A thruster works in a tunnel through the flooded bow of an underwater vehicle, and each mouth needs a guard against weed and driftwood.

- The tunnel's bore is 80 mm and its wall 4 mm. Distances are taken along it from its middle.
- Two 3.4 mm holes pass through the wall at 77 mm, opposite each other, for 2.9 mm tapping screws.
- The guard may occupy 50 to 90 mm.
- It must stop a 25 mm ball and leave at least 60 % of the bore open.
- Water flows both ways, at up to 35 N of thrust.
- Salt water and daylight. It must come out with a screwdriver.

Make forty a year.

Forty a year are too few for a moulding tool, so the grille is printed in ASA, which stands salt water and daylight. All bars start from one flat face. It prints face down without supports.

The rim is 79.6 mm across, an easy fit in the 80 mm bore, 3 mm thick and 12 mm deep. Eight spokes and two inner hoops, 52 and 22 mm across, divide the opening. The widest gap is the 18.4 mm hole in the centre, and the spaces between the hoops are 10.8 and 13.2 mm, so a 25 mm ball is stopped.

Spokes and hoops are only 1.8 mm thick across the flow but 8 mm deep along it. That leaves about two thirds of the bore open and still makes them stiff against a push from outside. Two blocks inside the rim give the tapping screws 10 mm of depth. The face sits at 85 mm.

CAD program (CadQuery, mm):

```python
"""Grille."""

import cadquery as cq

TUNNEL_R = 40
GRILLE_L = 12
GRILLE_SCREW = 8
PILOT = 2.3  # for 2.9 tapping screws

# Its face is at z = 0 and its rim reaches into the tunnel.
rim, bar, deep = TUNNEL_R - 0.2, 1.8, 8

grille = (
    cq.Workplane("XY")
    .polarArray((10 + rim) / 2 - 0.5, 0, 360, 8)
    .rect(rim - 10, bar)
    .extrude(-deep)
)
for r in (26, 11):
    hoop = cq.Workplane("XY").circle(r).circle(r - bar).extrude(-deep)
    grille = grille.union(hoop)

collar = cq.Workplane("XY").circle(rim).circle(rim - 3).extrude(-GRILLE_L)
bosses = (
    cq.Workplane("XY")
    .pushPoints([(0, rim - 6.5), (0, 6.5 - rim)])
    .rect(6.5, 10)
    .extrude(-GRILLE_L)
)
grille = grille.union(collar).union(bosses)

# Screw holes from the side, 10 deep under the rim
pilot = (
    cq.Workplane("XZ", origin=(0, rim + 1, -GRILLE_SCREW))
    .circle(PILOT / 2)
    .extrude(10 + 1)
)
grille = grille.cut(pilot).cut(pilot.rotate((0, 0, 0), (0, 0, 1), 180))

result = grille
```
